Behind the door of a small sweeper's cab, the frame slopes down and forward from the waist to the sill. Design this sloping member.

In side view, x is rearward from the front axle and z up from the road. Its middle line starts at x 105, z 925, where it meets the end of a level tube, 50 wide and 30 high, running rearward. It falls forward at 54° to the level, and ends at z 380. There it joins the outer side of the door sill, an upright face from z 380 to 460, 548 mm from the vehicle's centreline.

The outer skins lie at 598 and are fixed to it. The door's edge runs parallel to the middle line, 18 mm ahead of it. Another level tube meets the rear side at z 587.

Someone climbing in may pull on the middle with 1,000 N. Painted, outdoors. 100 a year.

Between the sill's face at 548 and the skins at 598 there are 50 mm. A tube 50 wide fills them, so it can be welded flat to both.

In side view I make it 30 deep. Its front then lies 15 ahead of the middle line and leaves 3 mm to the door. It also matches the level tube at the waist.

The stock is 50 × 30 × 2 in S235. A pull of 1,000 N at the middle of its 674 mm gives 168 N m, and about 59 MPa.

Both ends are saw cuts. The top is cut at 27° off square, half the turn between the two tubes, so that their sections meet edge to edge. The foot is cut at 36° off square, which makes it level and flush with the sill's underside.

Bending one tube round the waist corner would save a weld, but the radius would spoil the door's sharp corner.

CAD program (CadQuery, mm):

```python
"""Slant rail, drawn level along x. The origin is the upper end of its middle line, at the waist; the foot lies toward -x, and +z faces the door."""

import math
import cadquery as cq

CAGE = (50, 30, 2)
SILL_Z = 380
WAIST = (105, 925)
SLANT = 54


def sin(angle):
    return math.sin(math.radians(angle))


def tan(angle):
    return math.tan(math.radians(angle))


def box_section(size, x0, x1):
    """Square-ended box tube along x, with rounded corners."""
    width, height, wall = size
    corner = 2 * wall
    plane = cq.Workplane("YZ", origin=(x0, 0, 0))
    outside = plane.rect(width, height).extrude(x1 - x0).edges("|X").fillet(corner)
    inside = (
        plane.rect(width - 2 * wall, height - 2 * wall)
        .extrude(x1 - x0)
        .edges("|X")
        .fillet(corner - wall)
    )
    return outside.cut(inside)


def sawn(size, x0, x1, start=0, end=0):
    """Box tube along x; each end leans toward +x by that angle as it rises."""
    reach = size[1] / 2 + 1
    side = (
        cq.Workplane("XZ")
        .polyline([
            (x0 - reach * tan(start), -reach),
            (x1 - reach * tan(end), -reach),
            (x1 + reach * tan(end), reach),
            (x0 + reach * tan(start), reach),
        ])
        .close()
        .extrude(100, both=True)
    )
    return box_section(size, x0 - size[1], x1 + size[1]).intersect(side)


result = sawn(CAGE, (SILL_Z - WAIST[1]) / sin(SLANT), 0, SLANT - 90, SLANT / 2)
```
